- Guides one roller of a scissor lift. Two stand on the lift's base and two hang upside down under its tray, so 4,000 a year.
- Datum: roller axis with the lift folded, and the mounting face; mm.
- Roller: steel, 24 across, 14 wide on the tread, axis 24 from the face. It travels 52 toward the lift's middle and may overrun by 2 at the folded end and 7 at the other.
- Roller, clip and axle end take up 19 across the track. A sensor reaches the axle's end from the far side.
- Mounting plate: M5 screws at -20.7 and 74.3; 4 mm dowels at -10.7 and 64.3.
- Moving parts pass 54 above the face. On the base, a tie bar between the arms also crosses the track's line beyond its inner end, 30 to 46 above the face; with the lift folded, its near edge is at 84.
- Load: 250 N toward the face, and up to 100 N away from it if a tote snags.

The roller must be held both ways, so the track is a closed slot in a solid block. The slot is 24.2 mm high, 0.2 mm over the roller, and 85.7 mm long. That covers the travel with 2 mm spare at the folded end and 8 mm at the other.

A steel roller on aluminium asks for a hard alloy. Line contact gives √(250 x 59,300 / (π x 12 x 14)) = 168 MPa, well within 7075-T6, and anodising resists wear. The block is milled from bar.

It is 24 mm wide, which shelters the clip and axle end. The slot goes right through, so the sensor can enter. The roof is 4.9 mm thick: 100 N at mid-slot bends it to about 11 MPa.

One dowel sits in a round hole and the other in a slot, so the pair fixes position and angle without fighting over pitch. The M5 threads lie in the solid ends.

CAD program (build123d, mm):

```python
"""Track. x = 0 is the lift's middle and z = 0 the mounting face; with the lift folded, the roller's axis lies at x = -210.3, z = 24."""

import math
from build123d import *

PITCH = {3: 0.5, 4: 0.7, 5: 0.8, 6: 1, 8: 1.25, 10: 1.5}
DOWEL = 4
DOWEL_DEEP = 6
DOWEL_SLOT = (DOWEL + 1, DOWEL + 0.02)  # the second seat of a pair, long toward the first
ARM, FOLDED, STROKE = 425, 8.25, 300  # pivot to pivot; angle of the folded arms; lift of the tray
SPAN, STAGE = ARM * math.cos(math.radians(FOLDED)), ARM * math.sin(math.radians(FOLDED))
TRAVEL = SPAN - math.sqrt(ARM**2 - (STAGE + STROKE / 2) ** 2)  # of the roller
PIVOT_X = SPAN / 2
PIVOT_H = 24
ROLLER_D = 24
TRACK_X = (-238, -129)
TRACK_W = 24
BLOCK_H = 41
TRACK_SPARE = (2, 8)
TRACK_DOWELS = (-221, -146)
FOOT_TAP = 13
TRACK_SCREWS = (TRACK_X[0] + 7, TRACK_X[1] - 7)
CUT = Mode.SUBTRACT


def tan(degrees):
    return math.tan(math.radians(degrees))


def patch(u0, u1, v0, v1, r=0, mode=Mode.ADD):
    """A rectangle from u0 to u1 and v0 to v1 in the sketch at hand."""
    with Locations(((u0 + u1) / 2, (v0 + v1) / 2)):
        return RectangleRounded(abs(u1 - u0), abs(v1 - v0), r, mode=mode) if r else Rectangle(abs(u1 - u0), abs(v1 - v0), mode=mode)


def turned(*points):
    """The solid that an outline of (radius, z) sweeps about z."""
    with BuildPart() as part:
        with BuildSketch(Plane.XZ):
            Polygon(*points, align=None)
        revolve(axis=Axis.Z)
    return part.part


def tapped(face, spots, d, depth):
    """Blind metric threads, drilled three pitches deeper."""
    core, end = (d - PITCH[d]) / 2, depth + 3 * PITCH[d]
    tool = turned((0, 0), (d / 2, 0), (d / 2, -depth), (core, -depth), (core, -end), (0, -end - core / tan(70)))
    add([face.location * Pos(*spot) * tool for spot in spots], mode=CUT)


def reamed(face, spots):
    """Blind seats for dowels, which end in the drill's point."""
    tool = turned((0, 0), (DOWEL / 2, 0), (DOWEL / 2, -DOWEL_DEEP), (0, -DOWEL_DEEP - DOWEL / 2 / tan(59)))
    add([face.location * Pos(*spot) * tool for spot in spots], mode=CUT)


def dowel_seats(hole_x, slot_x):
    """In the foot of the part at hand: a reamed hole that places it, and a slot that keeps it from turning."""
    reamed(-top(0), [(hole_x, 0)])
    with BuildSketch() as slot, Locations((slot_x, 0)):
        SlotOverall(*DOWEL_SLOT)
    extrude(slot.sketch, amount=DOWEL_DEEP, mode=CUT)


def top(z):
    """The plane at height z to sketch on and drill from; it faces +z."""
    return Plane.XY.offset(z)


SLOT = (TRAVEL + sum(TRACK_SPARE) + ROLLER_D, ROLLER_D + 0.2)
SLOT_X = (TRAVEL + TRACK_SPARE[1] - TRACK_SPARE[0]) / 2 - PIVOT_X

with BuildPart() as track:
    with BuildSketch(Plane.XZ) as shape:
        patch(*TRACK_X, 0, BLOCK_H)
        fillet(shape.vertices().group_by(Axis.Y)[-1], 3)
        with Locations((SLOT_X, PIVOT_H)):
            SlotOverall(*SLOT, mode=CUT)
    extrude(amount=TRACK_W / 2, both=True)
    tapped(-top(0), [(x, 0) for x in TRACK_SCREWS], 5, FOOT_TAP)
    dowel_seats(*TRACK_DOWELS)

result = track.part
```
